Each finger of a prosthetic hand ends in a tip that a tendon bends and a spring straightens, from 8° to 106° to the segment before it. From the joint, with y along the tip and z to the palm side, it fits round that segment's ears, 12.4 mm wide and rounded to a radius of 4.3 mm, with a nose at the spring's end that reaches 6.4 mm from the joint. Steel pins of 2.5 by 17 mm, knurled at one end, go through the joint and at (5.9, 0), where two tendon strands pull with up to 70 N; a 3 mm spring runs from (4.1, −2.5) on the segment to a plug of 4.8 by 4.5 mm in the tip, held by a 1 mm pin at (27.5, −1.4). An oval rubber pad, 10 by 10.6 mm, must face the thumb at (40.3, 6), leaning 42° toward the end, and takes 10 N. Fingers stand 19 mm apart. Four per hand make 600 a year.

The tip sits farthest from the knuckle, so it should be light, and its hollow, curved shape suits powder printing in PA12.

Two cheeks about 2.1 mm thick straddle the ears with 0.2 mm of play each side. That makes the joint about 17 mm wide, inside the 19 mm pitch. At the tendon pin each cheek bears 35 N / (2.5 × 2.1 mm) = 7 MPa, and 3.4 mm of nylon remain between the two pin holes. These holes print small and are reamed to 2.47 mm, so the pins sit tight and the knurls bite. The cheeks are the weak spot: a hard push on the pad, estimated at 50 N, makes them yield.

A 5.1 mm bore takes the spring's plug from the joint's side, and a slot 3.6 mm wide lets the spring swing as the tip bends.

Beyond the plug the tip slims to about 11 mm and curves toward the palm. A neck there ends in a flat seat, 0.3 mm larger than the pad all round, at the 42° that meets the thumb.

The model, in CadQuery:

```python
"""Fingertip."""

import math
import cadquery as cq

BOND = 0.05
NYLON_PRESS = 0.03
EAR_W = 12.4
TIP_ROD_D = 2.5
TENDON_PIN_D = 2.5
FINE_PIN_D = 1
TIP_ROWS = [(-6, 8.4, -7.4, 6.2, 4), (-1, 8.6, -7.5, 6.2, 4), (4, 8.6, -7.5, 6.2, 4), (9, 8.1, -7.3, 6.2, 3.5), (14, 6.5, -6.7, 6, 3),
            (19, 5.9, -6, 5.6, 2.7), (24, 5.6, -5.5, 5.3, 2.5), (29, 5.4, -5, 5.3, 2.4), (34, 5.4, -3.4, 6.6, 2.3),
            (39, 5.4, -0.8, 9, 2.2), (44, 5.3, 3.4, 12.6, 2.2), (49, 4.8, 7.6, 16, 2.2)]
TIP_LUG_R, TENDON_PIN_AT = 5.6, (5.9, 0)
PAD_AT = (40.3, 6)
PAD_TILT = 42
PAD_W = 10
PAD_L = 10.6
PAD_RIM, PAD_NECK = 0.5, 6
INSERT_D = 4.8
INSERT_Y = 25
INSERT_L = 4.5
INSERT_Z = -1.4
INSERT_PIN = 2.5
SPRING_D = 3


def polar(radius, degrees):
    return radius * math.cos(math.radians(degrees)), radius * math.sin(math.radians(degrees))


PAD = cq.Plane(origin=(0, *PAD_AT), xDir=(1, 0, 0), normal=(0, *reversed(polar(1, PAD_TILT))))


def section(y, half, back, front, fullness=2):
    """A closed outline across y. Fullness 2 is an ellipse, 6 nearly square."""
    mid, high = (back + front) / 2, (front - back) / 2
    points = []
    for step in range(32):
        c, s = polar(1, step * 360 / 32 - 70)
        reach = (abs(c) ** fullness + abs(s) ** fullness) ** (-1 / fullness)
        points.append(cq.Vector(reach * c * half, y, mid + reach * s * high))
    return cq.Wire.assembleEdges([cq.Edge.makeSpline(points, periodic=True, parameters=list(range(33)))])


def limb(rows):
    """A smooth body through rows."""
    return cq.Workplane(obj=cq.Solid.makeLoft([section(*row) for row in rows]))


def touch(point, centre, radius, side):
    """Where a line from point touches a circle; side 1 is counter-clockwise from the point."""
    dx, dy = point[0] - centre[0], point[1] - centre[1]
    x, y = polar(radius, math.degrees(math.atan2(dy, dx) + side * math.acos(radius / math.hypot(dx, dy))))
    return centre[0] + x, centre[1] + y


SPRING_PIN_AT = (INSERT_Y + INSERT_PIN, INSERT_Z)
TIP_HOLES = [((0, 0), TIP_ROD_D - NYLON_PRESS), (TENDON_PIN_AT, TENDON_PIN_D - NYLON_PRESS), (SPRING_PIN_AT, FINE_PIN_D + BOND)]

# round lugs
front, back = touch((8, 9), (0, 0), TIP_LUG_R, 1), touch((8, -10), (0, 0), TIP_LUG_R, -1)
lugs = (
    cq.Workplane("YZ")
    .moveTo(*front)
    .threePointArc((-TIP_LUG_R, 0), back)
    .lineTo(8, -10)
    .lineTo(55, -10)
    .lineTo(55, 20)
    .lineTo(8, 20)
    .lineTo(8, 9)
    .close()
    .extrude(10, both=True)
)

# fork round the ears of the segment before it
fork = (
    cq.Workplane("YZ")
    .polyline([(-8, -10), (7.5, -10), (7.5, -1.2), (10.4, 1.2), (12.2, 8), (-8, 8)])
    .close()
    .extrude(EAR_W / 2 + 0.2, both=True)
)

# room for the spring to swing
spring_room = (
    cq.Workplane("YZ")
    .polyline([(6, -5.9), (INSERT_Y, -3.4), (INSERT_Y, INSERT_Z), (6, INSERT_Z)])
    .close()
    .extrude(SPRING_D / 2 + 0.3, both=True)
)

# the neck that carries the pad
neck = (
    cq.Workplane(PAD)
    .workplane(offset=-PAD_NECK)
    .ellipse(PAD_W / 2 - 2, PAD_L / 2 - 2)
    .workplane(offset=PAD_NECK + 0.5)
    .ellipse(PAD_W / 2 + PAD_RIM, PAD_L / 2 + PAD_RIM)
    .loft()
)
above_pad = cq.Workplane(PAD).box(20, 24, 20, centered=(True, True, False))

insert_bore = (
    cq.Workplane("XZ", origin=(0, 0, INSERT_Z))
    .circle((INSERT_D + 0.3) / 2)
    .extrude(-(INSERT_Y + INSERT_L + 0.2))
)

tip = (
    limb(TIP_ROWS)
    .intersect(lugs)
    .cut(fork)
    .cut(spring_room)
    .union(neck)
    .cut(above_pad)
    .cut(insert_bore)
)
for spot, d in TIP_HOLES:
    tip = tip.cut(cq.Workplane("YZ").moveTo(*spot).circle(d / 2).extrude(15, both=True))

result = tip
```
